A toy's battery bay needs a contact at each end of its row of AA cells, where a lead leaves for the circuit board. One pattern must serve both poles: 400,000 a year. Datum: the cell's axis, at the bay's end wall.

The contact drops into a slot 9.16 mm wide and 0.51 mm deep, whose foot is 5 mm from the axis. Plastic lips in front of it end 1.62 mm from the end wall. At the plus pole, a cell's pip, at least 1 mm high, must touch, but the flat end of a reversed cell must not. At the minus pole, a coil spring of 4.2 mm inside diameter is soldered on and needs centring; it presses with about 3.5 N.

The bay's floor lies 7.3 to 8.6 mm from the axis, with an opening below the slot, 4 mm wide, that reaches 2.1 mm from the end wall. A 26 AWG lead is soldered on behind the floor. Up to 1.7 A flows. The contact must not lift out when cells are changed.

The coil spring supplies the force, so the contact can be a stiff plate. I use 0.4 mm DC01 steel, stamped in one strip tool and nickel plated against corrosion and for soldering.

The plate is 9 × 10 mm with 1 mm corners, and fills the slot. A dimple 0.7 mm high brings the contact point to 1.1 mm from the end wall, 0.5 mm behind the lips. A 1 mm pip reaches it; a flat end rests on the lips and makes no circuit. At the minus pole, the same dimple, 3.8 mm across at its foot, centres the spring.

A 3.2 mm tail passes the opening in the floor and is bent over behind it after the plate is in. The bend stops the contact from lifting out, so it needs no glue or screw. The tail's end is round and reaches 4.4 mm from the end wall, 2.3 mm past the opening. Its 1.1 mm hole then lies over the floor, 0.05 mm from it, so the lead's strands cannot be threaded through: their tip is set into the hole, 0.4 mm deep, and the lead must be held there while it is soldered. The corners where the tail leaves the plate are rounded 0.5 mm.

The part in build123d (millimetres):

```python
"""End contact."""

import math
from build123d import *

REAR = Vector(0, 1, 0)
LEFT = Vector(1, 0, 0)
RIGHT = Vector(-1, 0, 0)
CELL_Y = 11
CONTACT_T = 0.4
CONTACT_H = 10
CONTACT_CORNER = 1
END_W = 9
END_CELLS = (0,)
DIMPLE_D, DIMPLE_H = 2.4, 0.7  # it lies 0.5 behind the lips: a cell's pip of 1 reaches it, and its flat end does not
TAIL_W, TAIL_LEG, TAIL_HOLE = 3.2, 3.6, 1.1
BAY_FLOOR = 3.7
BAY_WALL = 1.3
CONTACT_Y = CELL_Y - CONTACT_H / 2
TAIL_BEND = CONTACT_Y - BAY_FLOOR + BAY_WALL + 0.05 - CONTACT_T  # from the plate's edge to where its tail bends behind the floor
TAIL_L = TAIL_BEND + 0.75 * math.pi * CONTACT_T + TAIL_LEG
bent = True
width = END_W
cells = END_CELLS
bent = bent

t, edge, tail_x = CONTACT_T, -CONTACT_H / 2, cells[0]
with BuildPart() as plate:
    with BuildSketch():
        RectangleRounded(width, CONTACT_H, CONTACT_CORNER)
        with Locations((tail_x, edge)):
            Rectangle(TAIL_W, 2 * (TAIL_BEND if bent else TAIL_L - TAIL_LEG))
        fillet([v for v in vertices() if abs(abs(v.X - tail_x) - TAIL_W / 2) + abs(v.Y - edge) < 0.01], CONTACT_CORNER / 2)
    extrude(amount=t)
    for z, mode in ((t, Mode.ADD), (0, Mode.SUBTRACT)):
        with Locations([(x, 0, z) for x in cells]):
            Cone(DIMPLE_D / 2 + DIMPLE_H, DIMPLE_D / 2, DIMPLE_H, align=(Align.CENTER, Align.CENTER, Align.MIN), mode=mode)
    if bent:
        revolve(plate.faces().sort_by(Axis.Y)[0], Axis((0, edge - TAIL_BEND, 2 * t), RIGHT), 90)
    leg = Plane((tail_x, edge - TAIL_BEND - 2 * t, 2 * t), LEFT, REAR) if bent else Plane((tail_x, edge - TAIL_L + TAIL_LEG, 0))
    with BuildSketch(leg):
        Rectangle(TAIL_W, TAIL_LEG - TAIL_W / 2, align=(Align.CENTER, Align.MAX))
        with Locations((0, TAIL_W / 2 - TAIL_LEG)):
            Circle(TAIL_W / 2)
            Circle(TAIL_HOLE / 2, mode=Mode.SUBTRACT)
    extrude(amount=t)

result = plate.part
```
